When a removable deck is set down over a vehicle's hull, each of its four legs stands off the hull's side by nominally 2 mm, and by anything up to 4 mm as welded; this part fills that gap so that tightening the bolts doesn't bend the leg. A leg is 60 mm wide and held by two M10 bolts, one 40 mm above the other, which may already be started when the part goes in. The hull's side ends 20 mm above the upper bolt, and next to some legs a stop stands up to 18 mm below the lower one. The deck's weight goes down through the legs' feet, so only the bolts' clamping force passes through here. It is used outdoors, and 120 a year are wanted.

The filler may have to go in past bolts that are already in place. I give it two 11 mm slots, open at one side, so that it slides in sideways and stops with its slot ends round the bolts.

It is as wide as the leg, 60 mm, so it supports the leg's full width. Its height is 68 mm, 14 mm beyond each bolt. That leaves 4 mm above the stops as it slides past, and 6 mm below the hull's upper edge.

Clamping needs a hard filler that won't creep, so it is plain S235, laser-cut. The nominal piece is 2 mm thick. The same outline cut in 1 and 3 mm sheet covers the spread of the welded parts, and the fitter picks the one, or the pair, that fits. Zinc plating protects it, because paint would crush under the bolts and let them loosen.

The part in build123d (millimetres):

```python
"""Leg shim. It is pushed in sideways behind a leg, in 1, 2 or 3 mm to suit the gap. y is the height above the ground, and x = 0 is the leg's middle."""

from build123d import *

LEG_W = 60
LEG_BOLTS = (535, 575)
LEG_GAP = 2
LEG_SLOT = (15, 11)
SHIM_EDGE = 14

with BuildPart() as shim:
    with BuildSketch():
        with Locations((0, sum(LEG_BOLTS) / 2)):
            RectangleRounded(LEG_W, LEG_BOLTS[1] - LEG_BOLTS[0] + 2 * SHIM_EDGE, 3)
        with Locations(*[(LEG_W / 2, z) for z in LEG_BOLTS]):
            SlotCenterToCenter(LEG_W, LEG_SLOT[1], mode=Mode.SUBTRACT)
    extrude(amount=LEG_GAP)

result = shim.part
```
